A 180 mm circular saw blade, 2.5 mm thick, is held on its spindle by a nut. Between nut and blade goes a flange, which is what you are to design.

Measure from the blade's face toward the nut.

- Spindle: 29.98 mm in diameter up to 11 mm, then thread M24 × 1.5.
- A key 8 mm wide stands 3 mm proud of the spindle. It ends at 6.5 mm.
- Nut: 36 mm across flats.
- Behind the blade, a larger cutter supports it.
- The blade sinks up to 27 mm into a pipe, and the flange must stay outside the pipe.
- 3000 rpm, 10.5 N m at peak.
- The blade must run true; it is changed by hand with a spanner.

Sixty are needed a year, for dusty surroundings.

The nut must press the flange and never the spindle's shoulder. The shoulder lies at 11 mm, so the flange is 12 thick and the nut always has 1 mm to pull.

The clamping face is 70 mm across, a little over a third of the blade, which steadies a 2.5 mm disc. With the blade 27 mm deep, the pipe's skin is 63 mm from the axis, so the flange's 35 mm radius clears it by 28.

From a 5 mm rim the outside tapers to 48 mm at the nut. That still carries the nut's 42 mm corners and saves weight at speed.

An 8 mm keyway, 3.3 deep, is broached through the bore. The key stops the flange from turning, so the nut's friction does not reach the blade, and jolts from the cut do not turn the nut.

C45 bar is turned and parted. The face is cut true to the bore, because any tilt there becomes wobble at the teeth.

The model, in CadQuery:

```python
"""Blade flange. z = 0 is the blade's face; the nut lies toward -z."""

import cadquery as cq

HUB_KEYWAY = (8, 3.3)
ARBOR_D = 30
FLANGE_T = 12

width, depth = HUB_KEYWAY

flange = (
    cq.Workplane("XZ")
    .polyline([
        (ARBOR_D / 2, 0),
        (35, 0),
        (35, -5),
        (24, -FLANGE_T),
        (ARBOR_D / 2, -FLANGE_T),
    ])
    .close()
    .revolve(360, (0, 0, 0), (0, 1, 0))
)

keyway = (
    cq.Workplane("XY")
    .center(ARBOR_D / 4 + depth / 2, 0)
    .rect(ARBOR_D / 2 + depth, width)
    .extrude(-FLANGE_T)
)

result = flange.cut(keyway)
```
